- On a mower's height adjustment, an electric cylinder turns a cross shaft. This plate carries one end of the cylinder's pin; a crank beyond the rod's eye carries the other.
- Datum: the shaft's axis. The shaft is 18 mm in diameter with a flat 6 mm from the axis. The flat runs in from the shaft's end and stops in a step, where this plate has to sit.
- The 6 mm pin stands 120 mm from the axis, square above the flat.
- When the deck meets a hump, the shaft must turn on by 20 degrees, toward the tail at the top, while the pin stands still.
- Load: 750 N from the pin on this plate, half of the cylinder's 1500 N, toward the tail, with the cylinder stalled.
- 600 a year. Damp, with grass dust.

The plate has to pull one way and run free the other. So the pin lies in a 6.2 mm slot, curved at 120 mm about the shaft and 20 degrees long. The cylinder pulls on its rear end; when the deck rises, the slot slides along the pin by about 42 mm.

The arm tapers from a 17 mm radius round the shaft to 11 mm at the pin. Where it leaves the hub it is 32 mm wide and takes 750 × 0.103 = 77 N m, or 75 MPa in 6 mm S355. The slot keeps 7.9 mm of metal on either side.

The bore is D-shaped, 18.2 mm with its flat at 6.05 mm. It slides on to the step, and the flat turns it roughly to its angle. That isn't close enough for welding: up to 0.15 mm of play at the flat, 6.7 mm out from its middle, lets the plate turn by 1.3 degrees either way, or 2.7 mm at the pin. So while it is tacked, a straight 6 mm rod, held square to the plates, has to touch the rear ends of both this slot and the crank's. One laser cut makes bore, slot and outline.

The model, in build123d:

```python
"""Crank cheek."""

import math
from build123d import *

PLATE = 6  # thickness
LINK_L = 120
TIE_ARM = 90
CROSS_SHAFT_D = 18
CROSS_SHAFT_FLAT = 6
FLOAT_ANGLE = 20  # the shaft's free turn when the deck rides up over a hump
CYLINDER_PIN = 6
PIVOT_M = 8
EYE_R = 11
CRANK_HUB_R = 17


def polar(radius, degrees, centre=(0, 0)):
    return centre[0] + radius * math.cos(math.radians(degrees)), centre[1] + radius * math.sin(math.radians(degrees))


def link(a, ra, b, rb):
    """Two circles and the tangents between them."""
    way = math.degrees(math.atan2(b[1] - a[1], b[0] - a[0]))
    spread = math.degrees(math.acos((ra - rb) / math.dist(a, b)))
    with BuildSketch(mode=Mode.PRIVATE) as shape:
        with BuildLine():
            Line(polar(ra, way - spread, a), polar(rb, way - spread, b))
            ThreePointArc(polar(rb, way - spread, b), polar(rb, way, b), polar(rb, way + spread, b))
            Line(polar(rb, way + spread, b), polar(ra, way + spread, a))
            ThreePointArc(polar(ra, way + spread, a), polar(ra, way + 180, a), polar(ra, way - spread, a))
        make_face()
    return shape.sketch


bore = CROSS_SHAFT_D
for_cylinder = True
for_deck = False

with BuildSketch(mode=Mode.PRIVATE) as seat:
    Circle(bore / 2 + 0.1)
    split(bisect_by=Plane.XZ.offset(-CROSS_SHAFT_FLAT - 0.05), keep=Keep.TOP)
with BuildLine(mode=Mode.PRIVATE) as travel:
    CenterArc((0, 0), LINK_L, 90, FLOAT_ANGLE)
with BuildPart() as plate:
    with BuildSketch() as face:
        add(link((0, 0), CRANK_HUB_R, (0, LINK_L if for_cylinder else TIE_ARM), EYE_R))
        if for_cylinder:
            SlotArc(travel.edge(), 2 * EYE_R)
            fillet(face.vertices().sort_by_distance((-EYE_R, LINK_L - EYE_R, 0))[0], 10)
            SlotArc(travel.edge(), CYLINDER_PIN + 0.2, mode=Mode.SUBTRACT)
        if for_deck:
            add(link((0, 0), CRANK_HUB_R, (-LINK_L, 0), EYE_R))
            with Locations((0, TIE_ARM), (-LINK_L, 0)):
                Circle(PIVOT_M / 2 + 0.1, mode=Mode.SUBTRACT)
        add(seat.sketch, mode=Mode.SUBTRACT)
    extrude(amount=PLATE)

result = plate.part
```
